This piece joins the top of an X-ray stand's lift column to a plate on the wall, 410 mm behind the column's back face, and carries two cross ribs with a deck of electrical units. It works with up to 1 kN of push or pull. Sizes run from the column's back, centre line and top. A head plate lies on the top and is screwed to the column; it reaches 109 mm behind the column's back, and this piece is welded under it, not to the column. A buffer bracket begins 83 mm below the top. Two 6 mm lift ropes pass down 45 mm behind the column, 96 mm either side of centre, and wander up to 9 mm to each side. Three trailing cables and a switch's lead pass 83 mm behind it, two at the centre and two 35 mm beside it, in two grommets for 22 mm holes. Other leads run along one side and need tying. The wall plate is 280 mm wide and 148 mm high. We build 120 a year, for indoor use.

A channel suits this better than a flat strap: it takes push as well as pull, and its two upright sides give the ribs something to stand on. I fold it from 4 mm S235, 260 mm wide, 81 mm high and 410 mm long, open at the top. That fills the height between head plate and buffer bracket with 2 mm to spare, and leaves a weld margin on the 280 mm wall plate.

Strength is no issue. Across the rope slots about 1380 mm² remains, so 1 kN makes less than 1 MPa of direct stress. It comes in from the head plate at the sides' top edges, though, 63 mm above the section's centroid, and with that bending the top edges see about 5 MPa, against a yield of 235 MPa.

The slots are 14 x 28 mm, with the long side across the column, since a 6 mm rope that wanders 9 mm each way needs 24 mm. Two 22 mm holes take the cable grommets, and three 6.5 mm holes in one side take cable ties. All openings are laser-cut in the flat, before folding. The channel is welded to its neighbours and powder-coated with them.

CAD program (CadQuery, mm):

```python
"""Wall tie. x = 0 is the column's middle, so the column's back lies at x = 75; z = 0 is the tie's underside, 81 below the column's top."""

import cadquery as cq

COLUMN_D = 150
TIE_W, TIE_H, TIE_T, TIE_R, WALL_X = 260, 81, 4, 12, 485
TIE_EYES = (125, 305, 355)
TIE_EYE_Z = 36
TRAIL_X = 158
TRAIL_Y = (35, 0)
GROMMET_HOLES = (12, 22)
DRUM_X = 60
DRUM_PITCH_D = 120
DRUM_W = 80
GEARBOX_HUB = 112
ROPE_Y = GEARBOX_HUB / 2 + DRUM_W / 2
TIE_SLOT = (14, 28)


def trough(width, height, r, z=0):
    """A block from the column's back to the wall, with its lower long edges rounded."""
    return (
        cq.Workplane("XY", origin=(COLUMN_D / 2, 0, z))
        .box(WALL_X - COLUMN_D / 2, width, height, centered=(False, True, False))
        .edges("|X and <Z")
        .fillet(r)
    )


tie = trough(TIE_W, TIE_H, TIE_R + TIE_T).cut(trough(TIE_W - 2 * TIE_T, TIE_H - TIE_T, TIE_R, TIE_T))

slots = (
    cq.Workplane("XY")
    .pushPoints([(DRUM_X + DRUM_PITCH_D / 2, side * ROPE_Y) for side in (-1, 1)])
    .rect(*TIE_SLOT)
    .extrude(TIE_T)
    .edges("|Z")
    .fillet(6)
)
grommets = (
    cq.Workplane("XY")
    .pushPoints([(TRAIL_X, y) for y in TRAIL_Y])
    .circle(GROMMET_HOLES[1] / 2)
    .extrude(TIE_T)
)
eyes = (
    cq.Workplane("XZ", origin=(0, -TIE_W / 2, 0))
    .pushPoints([(x, TIE_EYE_Z) for x in TIE_EYES])
    .circle(6.5 / 2)
    .extrude(-TIE_T)
)  # for cable ties

result = tie.cut(slots).cut(grommets).cut(eyes)
```
